Behind a truck driver's seat, a bay with 48 V contactors lies beside the hand controls. A wall must keep the two apart.

What surrounds it, with y rearward and z up from the ground:
- hood plate below, top face at z = 1,101.4
- removable cover plate above, underside at z = 1,255.6; its edge rests on the wall, and a person may lean on it with 1,000 N
- steel plates at front and rear, faces at y = 550 and y = 908
- five control leads of 5 mm cross the wall near y = 730, low down, and must not chafe; the grommet in stock suits 5 mm walls and a 32 mm hole

The surrounding plates are welded structural steel. 300 a year.

This is a closing wall that also props a cover, so a flat plate is enough: 358 x 154.3, the full opening, welded to the hood plate. It is laser-cut from 4.76 mm S355, the same steel as its neighbours, and painted with them.

The grommet settles the thickness. Strength does not: 1,000 N on the top edge is 1,000 / (358 x 4.76) = 0.6 MPa. With no folded edges, the part is only a laser cut.

The 32 mm hole sits at y = 730, z = 1,130. That leaves 12.6 of plate under it, and the five leads cross low.

The model, in build123d:

```python
"""Divider."""

import math
from build123d import *

T5 = 4.76
T6 = 6.35
CAB_END = 550
POST_END = 240
HOOD_Z = 1095
HOOD_END = 908
SHOULDER_Z = 1262
DIVIDER_X = 120
HOOD_TOP = HOOD_Z + T6
HOUSING_LOW = 2122
HOUSING_FLOOR = HOUSING_LOW + T5
SCREEN_TUBE = (-530, 265)
X, Y, Z = Vector(1, 0, 0), Vector(0, 1, 0), Vector(0, 0, 1)


def rect(u0, u1, v0, v1, r=0):
    return [(u0, v0, r), (u1, v0, r), (u1, v1, r), (u0, v1, r)]


def corners(points, closed):
    """Each point of a line as (place, radius, way in, way out, signed turn)."""
    at = [Vector(p[0], p[1]) for p in points]
    for k, p in enumerate(points):
        before = (at[k] - at[k - 1]).normalized() if closed or k else None
        after = (at[(k + 1) % len(at)] - at[k]).normalized() if closed or k < len(at) - 1 else None
        before, after = after if before is None else before, before if after is None else after
        yield at[k], p[2] if len(p) > 2 else 0, before, after, math.atan2(before.cross(after).Z, before.dot(after))


def rounded(points, closed=True):
    """The lines and arcs through points (u, v) or (u, v, corner radius)."""
    stops = []
    for at, r, before, after, turn in corners(points, closed):
        leg = r * math.tan(abs(turn) / 2)
        stops.append((at - before * leg, at + after * leg, before))
    edges = []
    for k, (start, end, way) in enumerate(stops):
        if (end - start).length > 1e-6:
            edges.append(Edge.make_tangent_arc(start, way, end))
        following = stops[(k + 1) % len(stops)][0]
        if (closed or k < len(stops) - 1) and (following - end).length > 1e-6:
            edges.append(Edge.make_line(end, following))
    return edges


def prism(way, at, length, points):
    """An outline in (y, z), (x, z) or (x, y), drawn out along X, Y or Z."""
    plane = Plane.YZ if way == X else Plane.XZ if way == Y else Plane.XY
    return Solid.extrude(Face(Wire(rounded(points))).moved(Location(way * at) * plane.location), way * length)


def slab(way, at, length, points, mode=Mode.ADD):
    add(prism(way, at, length, points), mode=mode)


def rods(places, way, d, length, mode=Mode.ADD):
    add([Solid.make_cylinder(d / 2, length, Plane(Vector(at), z_dir=way)) for at in places], mode=mode)


def bores(places, way, d, length):
    rods(places, way, d, length, Mode.SUBTRACT)


def bore(at, way, d, length):
    bores([at], way, d, length)


def place(at, way=Z, across=None):
    """Puts a piece's z along way, and its x along across."""
    return Plane(Vector(at), x_dir=across or (Y if abs(way.X) > 0.9 else X), z_dir=way).location


def spot(where, x=0, y=0, z=0):
    return (where * Pos(x, y, z)).position


GROMMET = (25, 32)
PANEL_GROMMETS = [place((552, POST_END - 2, 1180), Y), place((DIVIDER_X + T5, 730, 1130), X), *[Pos(*at, HOUSING_FLOOR) for at in ((550, 190), SCREEN_TUBE, (80, 200))]]


def grommet_holes(places, frame=Pos(), size=GROMMET):
    for at in (frame.inverse() * p for p in places):
        bore(spot(at, z=1), spot(at, z=-1) - at.position, size[1], 8)


with BuildPart() as p:
    slab(X, DIVIDER_X, T5, rect(CAB_END, HOOD_END, HOOD_TOP, SHOULDER_Z - T6))
    grommet_holes(PANEL_GROMMETS[1:2])

result = p.part
```
